- Holds the driven end of a ball screw and centres the motor on it, without setting.
- Datum: motor face x 0; y and z from the screw axis.
- Base: seat z -32, in a channel 31 wide and 1 deep; above it, 44 between kerbs. M4 at x 38.5 and 58.5, y ±10; 4 mm dowels at (31.5, -7.5), (65.5, 7.5).
- Motor plate: x 0 to 4, bore 38.17; the motor's pilot fills the first 1.6.
- Two bearings 22 x 7, x 52.5 to 66.5; shaft seal 18 x 3 beyond, on a spacer 12 across.
- Bearing cap: flange 34, x 46.5 to 49.5, spigot to x 52.5; M3 on a 20 square, from the far side.
- Coupling 20 across; keys from the front at x 17, 35 and 43, z 0 and -6.3.
- Four bumpers, 8 across and 5 high, 5 mm stems, far face, y ±5 and ±15, z -19; carriage stops at x 76.
- 1,400 N along x. Headroom z 19.7 up to x 24, under the cover screws' tips, 28.5 beyond. 200 a year.

Motor and screw line up by themselves only if one piece locates both. So bearing wall and coupling bay are milled from one block of 6061-T6, with nose, bearing seat and foot cut in one set-up.

The nose is 38.13 mm, 0.04 under the plate's bore, and enters 1.8 mm, clear of the motor's pilot. The 34.5 mm bay lets the cap's flange through. The bearing seat is 16.5 mm deep: 14 for the pair and 2.5 for the spigot, so the flange stands 0.5 off the wall. A window 36 x 20 in the front admits the keys.

The foot is 30.6 mm wide, 0.2 clear of the channel each side; the dowels locate it. Above the channel it flares to 40 to back the outer bumpers. At 1,400 N the screw tips it with 45 N m. Four M4 screws at 2.75 kN, 12.5 and 32.5 mm from the near edge, hold 248.

The part in CadQuery (millimetres):

```python
"""Fixed housing. Bearing wall and coupling bay in one piece, so that its nose centres the motor on the screw; z = 0 is the bay's floor, at the brief's x 50. Here z runs along the brief's x, x along its y, and y along its z."""

from math import radians, tan
import cadquery as cq

AXIS_Z = 42
PLATE_T = 4
LEAD_IN = 0.4
SLIP = 0.04  # play of a machined slip fit
PITCH = {2.5: 0.45, 3: 0.5, 4: 0.7, 5: 0.8, 6: 1}
CLEAR = {2.5: 2.9, 3: 3.4, 4: 4.5, 5: 5.5, 6: 6.6}
DRILL_POINT = 118
RUN_OUT = 3  # pitches of plain hole under a blind thread
SEAT_Z = 10  # the channel's floor; like AXIS_Z, from the base's underside
MOTOR_PILOT = 38.1
PILOT_PLAY = 0.07  # takes a motor's pilot that is 0.05 over size
PILOT_D = MOTOR_PILOT + PILOT_PLAY
RAIL_W = 9
RAIL_Y = 11
BLOCK_TOP = 10
SEAT_W = 2 * RAIL_Y + RAIL_W
FOOT_T = 6
DOWEL_D = 4
DOWEL_PLAY = 0.03
BRACKET_Z = SEAT_Z + BLOCK_TOP
FIXED_BEARING = (8, 22, 7)
HOUSING_W, HOUSING_KNEE, HOUSING_FILLET, HOUSING_CHAMFER = 40, 6, 10, 2
HOUSING_M = 4
HOUSING_THREAD = 8.5
HOUSING_Y = 10
FIXED_X, FIXED_T, FIXED_L, FIXED_TOP, FIXED_PITCH = 50, 21, 45, 20, 20  # the bearing wall, and the foot under wall and bay
NOSE_D, NOSE_ENTRY, BAY_D = PILOT_D - SLIP, 1.8, 34.5  # the nose and the motor's 1.6 high pilot share the motor plate's bore
WINDOW_X, WINDOW_L, WINDOW_H, WINDOW_R = 29, 36, 20, 4.5
RETAINER_SQUARE = 20
RETAINER_M = 3
SPIGOT_L, RETAINER_GAP = 3, 0.5  # the flange stays clear of the wall even with the narrowest pair of bearings, 0.24 under size
SEAL_D = 18
SEAL_W = 3
SEAL_GAP = 0.5
RIM_D = 13
STEM_D = 5
STEM_L = 5
BUMPERS, BUMPER_PITCH = 4, 10  # a stall at 1,400 N squeezes them by 1 mm
HOUSING_DOWEL_DEPTH, HOUSING_DOWEL_Y, HOUSING_DOWEL_EDGE = 7, 7.5, 5.5
HOUSING_PLAY = 0.4
HOUSING_FOOT_W = SEAT_W - HOUSING_PLAY
HOUSING_DROP = AXIS_Z - SEAT_Z
BAY_L = FIXED_X - PLATE_T + NOSE_ENTRY
PAIR_W = 2 * FIXED_BEARING[2]
SEAT_DEPTH = SPIGOT_L - RETAINER_GAP + PAIR_W
SEAL_DEPTH = SEAT_DEPTH + SEAL_GAP + SEAL_W
BUMPER_Z = BRACKET_Z + FOOT_T / 2
SIDES = (-1, 1)


def corners(a, b):
    return [(i * a / 2, j * b / 2) for i, j in ((-1, -1), (1, -1), (1, 1), (-1, 1))]


FIXED_POINTS = [(FIXED_T - FIXED_L / 2 + x, y) for x, y in corners(FIXED_PITCH, 2 * HOUSING_Y)]
FIXED_DOWELS = [(FIXED_T - FIXED_L / 2 + s * (FIXED_L / 2 - HOUSING_DOWEL_EDGE), s * HOUSING_DOWEL_Y) for s in SIDES]
BUMPER_POINTS = [((k - (BUMPERS - 1) / 2) * BUMPER_PITCH, BUMPER_Z - AXIS_Z) for k in range(BUMPERS)]
RETAINER_POINTS = corners(RETAINER_SQUARE, RETAINER_SQUARE)


def drilled_hole(d, depth):
    """A drilled hole down from z = 0, with its point below the depth."""
    point = d / 2 / tan(radians(DRILL_POINT / 2))
    profile = [(0, 0), (d / 2, 0), (d / 2, -depth), (0, -depth - point)]
    return cq.Workplane("XZ").polyline(profile).close().revolve(360, (0, 0), (0, 1))


def blind_hole(d, depth, drill_d, drill_depth):
    """A tapped or reamed hole down from z = 0, with the drilled hole and its point below it."""
    return drilled_hole(drill_d, drill_depth).union(cq.Workplane("XY").circle(d / 2).extrude(-depth))


def tapped_hole(m, depth):
    return blind_hole(m, depth, m - PITCH[m], depth + RUN_OUT * PITCH[m])


def dowel_hole(d, depth):
    """Reamed, with a chamfered mouth."""
    r = DOWEL_D / 2 + LEAD_IN
    mouth = cq.Workplane("XZ").polyline([(0, 0), (r, 0), (0, -r)]).close().revolve(360, (0, 0), (0, 1))
    return blind_hole(d, depth, DOWEL_D - 0.2, depth + 1).union(mouth)


def lowest_rim(part, d):
    """The lowest circular edge of one diameter."""
    return part.edges("%CIRCLE").filter(lambda e: abs(2 * e.radius() - d) < 0.001).edges("<Z").val()


def pedestal(top):
    """A foot that stands in the base's channel, and widens above it to carry the bumpers."""
    foot, flare = HOUSING_FOOT_W / 2, (HOUSING_W - HOUSING_FOOT_W) / 2
    knee = HOUSING_KNEE - HOUSING_DROP
    half = [(foot, -HOUSING_DROP), (foot, knee), (HOUSING_W / 2, knee + flare), (HOUSING_W / 2, top)]
    return (
        cq.Workplane("XY", origin=(0, 0, FIXED_T))
        .polyline(half + [(-x, y) for x, y in reversed(half)])
        .close()
        .extrude(-FIXED_L)
        .edges("|Z")
        .edges("<<Y[-2]")
        .fillet(HOUSING_FILLET)
        .edges("|Z")
        .edges("<Y")
        .chamfer(LEAD_IN)
    )


pin_hole = dowel_hole(DOWEL_D + DOWEL_PLAY, HOUSING_DOWEL_DEPTH)
foot_hole, stem_hole = tapped_hole(HOUSING_M, HOUSING_THREAD), drilled_hole(STEM_D, STEM_L + 1)

housing = (
    pedestal(FIXED_TOP)
    .edges("|Z")
    .edges(">Y")
    .chamfer(HOUSING_CHAMFER)
    .union(cq.Workplane("XY").circle(NOSE_D / 2).extrude(-BAY_L))
    .cut(cq.Workplane("XY").circle(BAY_D / 2).extrude(-BAY_L))
)
for d, depth in ((FIXED_BEARING[1], SEAT_DEPTH), (SEAL_D, SEAL_DEPTH), (RIM_D, FIXED_T)):
    housing = housing.cut(cq.Workplane("XY").circle(d / 2).extrude(depth))
housing = housing.newObject([lowest_rim(housing, d) for d in (NOSE_D, FIXED_BEARING[1], SEAL_D)]).chamfer(LEAD_IN)

# with the front cover off, a straight key reaches both hubs and the lock nut
window = (
    cq.Workplane("YZ")
    .center(0, WINDOW_X - FIXED_X)
    .rect(WINDOW_H, WINDOW_L)
    .extrude(-HOUSING_W)
    .edges("|X")
    .fillet(WINDOW_R)
)
retainer_holes = cq.Workplane("XY").pushPoints(RETAINER_POINTS).circle(CLEAR[RETAINER_M] / 2).extrude(FIXED_T)
underside = cq.Workplane("XZ", origin=(0, -HOUSING_DROP, 0))
front = cq.Workplane("XY", origin=(0, 0, FIXED_T))

result = (
    housing.cut(window)
    .cut(retainer_holes)
    .cut(underside.pushPoints([(x, z) for z, x in FIXED_POINTS]).eachpoint(foot_hole.val(), True))
    .cut(underside.pushPoints([(x, z) for z, x in FIXED_DOWELS]).eachpoint(pin_hole.val(), True))
    .cut(front.pushPoints(BUMPER_POINTS).eachpoint(stem_hole.val(), True))
)
```
